- Two jobs on a thin sheet-steel door, 590 high: keep its latch side straight, and close the way to the driven rollers behind it.
- Datum: the door's inner face, and its latch-side edge.
- An idler fixed to the door, 25 across, stands parallel to that edge, its axis 54.7 in from the edge and 102.7 behind the face.
- The gap to the idler may be 6 at most; it must turn freely.
- Two plates on the door, 571 apart, carry the idler's ends.
- Nuts for the latches, 8 across, stand 33 from the edge.
- Load: an operator slamming or leaning on the door.
- Indoors. 150 a year.

One bent strip can do both jobs if it runs from the latch side straight toward the idler. Sheet DC01 of 1.5 mm is laser-cut, bent once and spot-welded to the door, which leaves the outer face nearly unmarked.

The foot is 16 mm wide and ends 18 mm from the door's edge, clear of the latch nuts. From there the leg leans in at 70° to the door, aimed at the idler's axis. That axis is 109 mm away; less 12.5 mm for the idler's radius and 5 mm for the gap, the leg is 91.5 mm long.

Standing 86 mm deep behind the face, the leg acts as a web and stiffens the door far more than a thicker sheet would.

The rib is 569 mm tall, which leaves 1 mm to the plate at each end.

The part in build123d (millimetres):

```python
"""Door rib. Stiffens the door beside its latches, and reaches to the idler (LAST_IDLER).

The origin lies on the door's inner face, 18 in from its latch-side edge, at the rib's upper end.
x points away from that edge, y down, and z from the door toward the rollers.
"""

from math import atan2, cos, degrees, dist, radians, sin
from build123d import *

def polar(r, angle, centre=(0, 0)):
    return (centre[0] + r * cos(radians(angle)), centre[1] + r * sin(radians(angle)))


def heading(a, b):
    return degrees(atan2(b[1] - a[1], b[0] - a[0]))


DOOR_T = 1.5
DOOR_Y = -62
DOOR_HINGE_X = -98
BOLT_BODY = 12
BOLT_Y = DOOR_Y - BOLT_BODY / 2
DOOR_INSIDE = DOOR_Y + DOOR_T
DOOR_HINGE = (DOOR_HINGE_X, BOLT_Y)
ROLLER_D = 50
IDLER_D = 25
FIRST_LANE, LANE_GAP, LANE_ANGLES = 37, 2.5, (102, 140, 131, 154, 146)
LANES = [FIRST_LANE + k * ((ROLLER_D + IDLER_D) / 2 + LANE_GAP) for k in range(len(LANE_ANGLES))]
ENTRY_IDLER, SLOW, MIDDLE_IDLER, FAST, LAST_IDLER = (polar(r, angle, DOOR_HINGE) for r, angle in zip(LANES, LANE_ANGLES))
FINGER_GAP = 5  # between the rib's tip and the idler, to keep fingers from the rollers
RIB_X, RIB_FOOT, RIB_Z = -298, 16, (240, 809)


def prism(sketch, z0, z1, plane=Plane.XY, mode=Mode.ADD):
    extrude(plane.offset(z0) * sketch, amount=z1 - z0, dir=plane.z_dir, mode=mode)


def shifted(points, by, closed=False):
    """A polyline moved to its left; by is one distance, or one for each side."""
    sides = list(zip(points, points[1:] + points[:1] * closed))
    lines = []
    for (a, b), s in zip(sides, by if isinstance(by, list) else [by] * len(sides)):
        way = (Vector(*b) - Vector(*a)).normalized()
        lines.append((Vector(*a) + Vector(-way.Y, way.X) * s, way, Vector(*b) + Vector(-way.Y, way.X) * s))
    meet = [p + u * ((q - p).cross(v).Z / u.cross(v).Z) for (p, u, _), (q, v, _) in zip(lines[-1:] * closed + lines, lines[not closed:])]
    return [(p.X, p.Y) for p in (meet if closed else [lines[0][0], *meet, lines[-1][2]])]


def folded(points, t, r):
    """The section of a folded sheet: points follow one face, and the metal lies to their left."""
    other = shifted(points, t)
    with BuildSketch() as s:
        Polygon(*points, *other[::-1], align=None)
        for a, b, c, twin in zip(points, points[1:], points[2:], other[1:]):
            left = (Vector(*b) - Vector(*a)).cross(Vector(*c) - Vector(*b)).Z > 0
            for corner, radius in ((b, r + t * left), (twin, r + t * (not left))):
                fillet(s.vertices().sort_by_distance((*corner, 0))[0], radius)
    return s.sketch


root = (RIB_X, DOOR_INSIDE)
tip = polar(dist(root, LAST_IDLER) - IDLER_D / 2 - FINGER_GAP, heading(root, LAST_IDLER))
with BuildPart() as p:
    prism(folded([(-RIB_FOOT, 0), (0, 0), tip], DOOR_T, DOOR_T), RIB_Z[0] - RIB_Z[1], 0, Plane.XZ)

result = p.part
```
